This shaft is the core of a flat servo motor for a robot arm's joints. Positions run along the axis from the motor's mounting face, positive toward the brake.

- Two ball bearings, 8 x 16 x 5 mm, at 1 to 6 and 34 to 39; their housings leave 0.2 mm of end play
- Magnet ring, bore 26, glued on at 13 to 27
- Gear input or pulley, bore 8 with a flat 3.3 mm from the axis, at −27 to −9.5; the gear input is drawn on by an M3 screw in the shaft's end
- Brake hub, bore 6 with a flat 2.5 mm from the axis, at 43 to 51
- Encoder magnet, 6 mm across, glued to the end at 67.5; stray fields from motor and brake upset its sensor

Torque is 0.42 N m, 0.85 at peak, at up to 4,800 rpm. The air is damp. 60 a year.

Torque hardly matters: 0.85 N m in a shaft that is 7.3 mm across at its flat is about 11 N/mm². What matters is that everything runs true, so all seats are turned on one piece.

I choose 303 stainless steel. It machines freely, doesn't rust, and is hardly magnetic, so it doesn't lead the motor's or the brake's field to the encoder's magnet.

The bearing journals are 8.004 mm, a light press for the turning rings. The drive end is 7.98 mm, so the first bearing slides over it to its journal. Shoulders of 10.4 mm at 6 and 34 hold both inner rings apart.

In the middle the shaft swells to 25.96 mm, which leaves a glue gap in the magnet ring. A 29 mm collar at 11 to 13 sets the ring's place under the windings.

Behind the second bearing it steps down to 5.98 mm for the brake and runs on to 67.5, where the magnet is glued. Two milled flats carry the torque. An M3 thread in the front end takes the gear's screw.

The part in OpenSCAD (millimetres):

```openscad
// Rotor shaft. Carries the magnets between two bearings; flats drive the gear or pulley, and the brake.

$fn = 96;
eps = 0.01;

PITCH = 0.5;  // M3
LEAD_IN = 0.5;
BEARING_BORE = 8;  // 688

STATOR_Z = [13, 27];
ROTOR_BORE = 26;
MOTOR_L = 36;
END_CAP_Z = 42;
BRAKE_L = 25;
SPINDLE_OUT = 27;
SPINDLE_FLAT = 3.3;
FLAT_START = 9.5;
MAGNET_Z = END_CAP_Z + BRAKE_L + 0.5;

low = STATOR_Z[0];
high = STATOR_Z[1];
end = MAGNET_Z;
seat = ROTOR_BORE - 0.04;
journal = BEARING_BORE + 0.004;  // for a bearing's turning ring, to ISO k5: a light press

function both(size, middle = 0) = [middle - size, middle + size];

function toward(p, q, distance) = p + distance * (q - p) / norm(q - p);

module block(xs, ys, zs) {
    translate([xs[0], ys[0], zs[0]])
        cube([xs[1] - xs[0], ys[1] - ys[0], zs[1] - zs[0]]);
}

// Revolves a profile of [diameter, z] about z; a third number is the chamfer of that corner.
module turned(profile) {
    n = len(profile);
    points = [for (c = profile) [c[0] / 2, c[1]]];
    corners = [
        for (k = [0 : n - 1])
            each len(profile[k]) > 2
                ? [for (near = [(k + n - 1) % n, (k + 1) % n]) toward(points[k], points[near], profile[k][2])]
                : [points[k]]
    ];
    rotate_extrude() polygon(corners);
}

// A blind thread going up from z = 0, with the tap drill three pitches deeper.
module tapped(m, pitch, depth) {
    translate([0, 0, -eps]) {
        cylinder(d = m, h = depth + eps);
        cylinder(d = m - pitch, h = depth + 3 * pitch + eps);
    }
}

difference() {
    turned([
        [0, -SPINDLE_OUT],
        [7.98, -SPINDLE_OUT, LEAD_IN],
        [7.98, -1],
        [journal, -0.5],
        [journal, 6],
        [10.4, 6],
        [10.4, low - 2],
        [29, low - 2],
        [29, low],
        [seat, low],
        [seat, high, LEAD_IN],
        [10.4, high],
        [10.4, MOTOR_L - 2],
        [journal, MOTOR_L - 2],
        [journal, MOTOR_L + 3.5, 0.3],
        [5.98, MOTOR_L + 3.5],
        [5.98, end, 0.3],
        [0, end]
    ]);
    block(both(5), [SPINDLE_FLAT, 5], [-SPINDLE_OUT - eps, 0.3 - FLAT_START]);
    block(both(5), [2.5, 5], [END_CAP_Z, end + eps]);
    translate([0, 0, -SPINDLE_OUT]) tapped(3, PITCH, 8);
}
```
